This part joins a drone's motor to its arm tube. It is the upper of two halves that grip the tube, and the motor stands on it. The datum is where the motor's upright axis crosses the tube's axis, with x outward along the tube.

- Tube: 40 mm outside.
- Motor: flat underside at z = 24, with six M4 threads at x = −27, 0 and 27, y = ±26.5.
- Lower half: its top face lies at z = −0.5. Six M4 screws rise through it into the motor and squeeze both halves on the tube.
- Two pins, 4 × 6 mm, enter the tube's sides at x = −35.5, z = 4.5 to stop any turning on the tube. Their outer ends lie at y = ±23.5.
- A plate on top of the tube ends at x = −42.
- Motor load: 212 N upward, 9 N m about its axis.
- Outdoors, wet, with crop chemicals. Quantity: 1,600 a year.

The motor needs a flat seat at z = 24 and the tube a round one, so I mill a block of 6061-T6 in two set-ups, from above and from below; the pin holes in its sides take at least one more. That leaves 4 mm of metal over the crown of the tube.

The underside stops at z = 0.5. With the other half at −0.5 there is a 1 mm gap, so the screws close on the tube before the halves can touch.

The body is 80 mm long, which clears the neighbouring plate by 2 mm, and 45 mm wide. The screws stand outside that width, so each has a full-height boss of 11 mm round its 4.5 mm hole, blended in with 3.5 mm radii that a cutter can reach.

The pin holes are reamed 0.03 mm under size for a press fit. Each pin has about 3 mm of its length in the clamp and passes through the tube's wall. The clamp is black anodised against the wet and the crop chemicals, with the pin holes plugged meanwhile so that they keep their size.

The part in CadQuery (millimetres):

```python
"""Upper clamp."""

import cadquery as cq

TUBE_D = 40
CLAMP_L = 80
CLAMP_W = 45
CLAMP_H = 24
CLAMP_GAP = 0.5
CLAMP_BOSS, CLAMP_ROOT = 11, 3.5
CLAMP_SCREWS = [(x, y) for x in (-27, 0, 27) for y in (-26.5, 26.5)]
DOWEL_X = -35.5
DOWEL_Y = 23.5
DOWEL_Z = 4.5
DOWEL_D = 4
PIN_TIGHT = 0.03  # the holes for the pressed pins are reamed so much under size
CLEAR = {2.5: 2.9, 3: 3.4, 4: 4.5, 6: 6.6}  # clearance holes, ISO 273 medium


def is_boss_root(edge):
    c = edge.Center()
    return abs(abs(c.y) - CLAMP_W / 2) < 0.01 and abs(c.x) < CLAMP_L / 2 - 3


base = cq.Workplane("XY", origin=(0, 0, CLAMP_GAP))
bosses = base.pushPoints(CLAMP_SCREWS).circle(CLAMP_BOSS / 2).extrude(CLAMP_H - CLAMP_GAP)
clamp = (
    base.rect(CLAMP_L, CLAMP_W)
    .extrude(CLAMP_H - CLAMP_GAP)
    .edges("|Z")
    .fillet(2)
    .union(bosses)
    .edges("|Z")
    .filter(is_boss_root)
    .fillet(CLAMP_ROOT)
)

tube = cq.Workplane("YZ").circle(TUBE_D / 2).extrude(CLAMP_L, both=True)
screws = (
    cq.Workplane("XY")
    .pushPoints(CLAMP_SCREWS)
    .circle(CLEAR[4] / 2)
    .extrude(CLAMP_H, both=True)
)
dowel = (
    cq.Workplane("XZ", origin=(DOWEL_X, DOWEL_Y + 1, DOWEL_Z))
    .circle((DOWEL_D - PIN_TIGHT) / 2)
    .extrude(TUBE_D / 2)
)

result = clamp.cut(tube).cut(screws).cut(dowel).cut(dowel.mirror("XZ"))
```
